- Sits between a setting screw and the compression spring that presses a pinch roll onto steel strip.
- Datum: the spring's foot, upward.
- Spring: 32 mm outside, 20 mm inside, 87 mm long when free and 75 as set; rate 105 N/mm. It must stay upright in its housing.
- Housing: a round bore of 34 mm with its roof at 96.5 mm. The housing goes on over spring and plate while the spring is still free.
- Screw: M16, through the roof on the same axis. It turns against the plate during setting.
- Greatest load: 12.5 mm of setting and 4.5 mm of roll lift, 17 × 105 = 1.8 kN.
- Under a hood, indoors.
- Two to a machine: 240 a year.

This part spreads a screw's point load over a spring's end coil and keeps the spring central. It is a stepped disc turned from C45 in one piece.

The disc is 33 mm across. It covers the whole 32 mm spring and still slides in the 34 mm bore. The spring's end coil, pressed against its underside, keeps it level; the bore can't, as the disc is only √(33² + 8²) = 33.96 mm from corner to corner. Its flat top lets the screw turn without gripping the spring.

Thickness is limited by the housing. With the spring free, 96.5 − 87 = 9.5 mm is left under the roof. An 8 mm disc fits with 1.5 mm to spare, so the housing can be bolted down before the spring is loaded. At 1.8 kN the disc sees only about 0.9 kN × 5.1 mm/352 mm³ = 13 MPa.

Below it a spigot, 19 mm across and 8 long, enters the spring's 20 mm inside and keeps the coil central under the disc. Edges have 0.5 mm chamfers. Blackening is enough under the hood.

The model, in OpenSCAD:

```openscad
// Spring plate. z = 0 is the disc's underside, on the spring's upper end: 75 above the spring's foot as set.

$fn = 96;

SPRING_PLATE_T = 8;
plate_d = 33;
spigot_d = 19;
spigot_l = 8;
lead = 0.5;  // chamfer of ends and shoulders

rotate_extrude()
    polygon([
        [0, -spigot_l],
        [spigot_d / 2 - lead, -spigot_l],
        [spigot_d / 2, -spigot_l + lead],
        [spigot_d / 2, 0],
        [plate_d / 2 - lead, 0],
        [plate_d / 2, lead],
        [plate_d / 2, SPRING_PLATE_T - lead],
        [plate_d / 2 - lead, SPRING_PLATE_T],
        [0, SPRING_PLATE_T]
    ]);
```
